- A 27 mm water pipe comes out through a 50 mm hole in a thin stainless duct. The collar closes the ring-shaped gap.
- Datum: the pipe's axis, where it meets the outside of the duct (355 mm radius).
- The pipe ends 34 mm out, with a G3/4 thread. A hose elbow with a 36 mm hexagon screws onto it and must seat 20 mm above the duct.
- Inside the hole, a weld bead surrounds the pipe's root, 2 mm below the duct's surface.
- The collar holds no water pressure; it is only squeezed by the elbow.
- Spray, soot and heat outside; fast air inside.
- 60 a year.

This is a cover and a spacer, so a simple turned ring does both. It is 20 mm high, which sets the elbow's seat, and 58 mm across, which laps the 50 mm hole by 4 mm all round. The elbow clamps it, so it needs no screws of its own.

The 28 mm bore clears the pipe by 0.5 mm. Underneath, a recess 44 mm wide and 6 mm deep makes room for the weld bead.

I turn it from 6061 bar, which is light and quick to cut, and paint it. The bottom stays flat although the duct is round. That leaves gaps of up to 1.2 mm on two sides, acceptable in a part that seals nothing. A 2 mm chamfer breaks the outer edge.

The model, in build123d:

```python
"""Feed collar."""

from math import acos, sin, tan
from build123d import *

FEED_D = 27
COLLAR_D = 58
COLLAR_H = 20
VIA = "via"


def outline(points):
    """A face through corners (x, y), rounded corners (x, y, radius) and points (x, y, VIA) that an arc passes."""
    stops = []
    for before, (x, y, *how), after in zip([points[-1], *points], points, [*points[1:], points[0]]):
        here = Vector(x, y)
        if how and how[0] != VIA:
            a, b = ((Vector(p[:2]) - here).normalized() for p in (before, after))
            half, r = acos(a.dot(b)) / 2, how[0]
            stops += [(here + a * (r / tan(half)), False), (here + (a + b).normalized() * (r / sin(half) - r), True), (here + b * (r / tan(half)), False)]
        else:
            stops.append((here, bool(how)))
    edges = []
    for (before, _), (here, via), (after, arc_follows) in zip([stops[-1], *stops], stops, [*stops[1:], stops[0]]):
        if via:
            edges.append(Edge.make_three_point_arc(before, here, after))
        elif not arc_follows:
            edges.append(Edge.make_line(here, after))
    with BuildSketch(mode=Mode.PRIVATE) as face:
        add(Face(Wire(edges)))
    return face.sketch


def turned(profile, mode=Mode.ADD):
    """A half section (radius, z), revolved about z."""
    revolve(Plane.XZ * outline(profile), Axis.Z, mode=mode)


r, bore = COLLAR_D / 2, FEED_D / 2 + 0.5
with BuildPart() as collar:
    turned([(22, 0), (r, 0), (r, COLLAR_H - 2), (r - 2, COLLAR_H), (bore, COLLAR_H), (bore, 6), (22, 6)])

result = collar.part
```
